- Fixed pivot for the lever that works a vacuum valve's gate. It hangs from the valve's lid.
- Datum: the lid's underside. An oblong socket, 8 x 16 mm with R3 corners, reaches 6 mm up from it. Around the socket the lid is recessed by 1.2 mm.
- Pivot: a 3.96 mm pin, 5.5 mm below the datum on the socket's centre line. It lies along the socket's 16 mm side.
- The lever is two 2 mm plates, one on each side of the anchor, with 3.2 mm between them. Their eyes have a 3.4 mm radius, and they swing 74° up toward the lid.
- With 6 bar on the piston, the pin pulls down with 767 − 144 = 623 N and sideways with 84 N.
- The lever must stay in one plane with the rest of the linkage.
- Ultra-high vacuum, no grease, 200 °C bake. Make 400 a year.

The pivot needs a thin tongue between the lever plates and a broad foot in the lid. I mill both from one piece of 304L and vacuum braze the foot into its socket.

The foot is 7.9 x 15.9 mm, which leaves 0.05 mm all round for filler. Because it is oblong, it can't turn, so the lever stays in the linkage's plane. The foot is 4.8 mm high and ends level with the lid's recess. The rising lever then passes under it with about 1 mm to spare.

The tongue is 3 mm thick, so each lever plate has 0.1 mm of side play. It is 7.9 mm wide with a 4 mm hole. Beside the hole, 623 / ((7.9 − 4) × 3) = 53 MPa. Brazing leaves 304L soft, at about 200 MPa yield, and that is still enough. The hole is drilled and reamed after brazing, so that heat can't spoil its size or position.

The model, in FreeCAD:

```python
"""Anchor. z = 0 is the tongue's free end, and the lid's underside is at z = 9.5."""

import FreeCAD as App
import Part
from FreeCAD import Vector
from math import cos, radians, sqrt

BRAZE = 0.1  # brazed and welded seats, off the inner piece
CF_D = 70
PORT_Z = CF_D / 2
BONNET_Z = 124
RECESS_DEPTH = 1.2
HITCH_Z = 20
PIN = 4
EYE_R = 4
MID_LINK_T = 3
LEVER = 42.5
LOWER_LINK = 25.4
PAST_CENTRE = 4  # the last 0.3 of the stroke: the seal holds without air
SPAN = sqrt(LEVER**2 + LOWER_LINK**2 + 2 * LEVER * LOWER_LINK * cos(radians(PAST_CENTRE)))
ANCHOR_X = -24
HITCH = (0, PORT_Z + HITCH_Z)
ANCHOR = (ANCHOR_X, HITCH[1] + sqrt(SPAN**2 - ANCHOR_X**2))
ANCHOR_W, ANCHOR_D, ANCHOR_R, ANCHOR_SOCKET = 2 * EYE_R, 16, 3, 6


def rounded(width, depth, radius):
    x, y = width / 2, depth / 2
    cx, cy = x - radius, y - radius
    up = Vector(0, 0, 1)
    return Part.Face(Part.Wire([
        Part.makeLine(Vector(x, -cy, 0), Vector(x, cy, 0)),
        Part.makeCircle(radius, Vector(cx, cy, 0), up, 0, 90),
        Part.makeLine(Vector(cx, y, 0), Vector(-cx, y, 0)),
        Part.makeCircle(radius, Vector(-cx, cy, 0), up, 90, 180),
        Part.makeLine(Vector(-x, cy, 0), Vector(-x, -cy, 0)),
        Part.makeCircle(radius, Vector(-cx, -cy, 0), up, 180, 270),
        Part.makeLine(Vector(-cx, -y, 0), Vector(cx, -y, 0)),
        Part.makeCircle(radius, Vector(cx, -cy, 0), up, 270, 360),
    ]))


def anchor_outline(play=0):
    """Oblong, so that the socket keys the anchor in the linkage's plane."""
    return rounded(ANCHOR_W - play, ANCHOR_D - play, ANCHOR_R - play / 2)


ANCHOR_L = BONNET_Z + ANCHOR_SOCKET - ANCHOR[1] + EYE_R
TONGUE_L = BONNET_Z + RECESS_DEPTH - ANCHOR[1] + EYE_R

anchor = anchor_outline(BRAZE).extrude(Vector(0, 0, ANCHOR_L))
for y in (-MID_LINK_T / 2 - ANCHOR_D, MID_LINK_T / 2):
    anchor = anchor.cut(Part.makeBox(ANCHOR_W, ANCHOR_D, TONGUE_L, Vector(-ANCHOR_W / 2, y, 0)))
anchor = anchor.cut(
    Part.makeCylinder(PIN / 2, ANCHOR_D, Vector(0, -ANCHOR_D / 2, EYE_R), Vector(0, 1, 0))
)

result = anchor
Part.show(result)
```
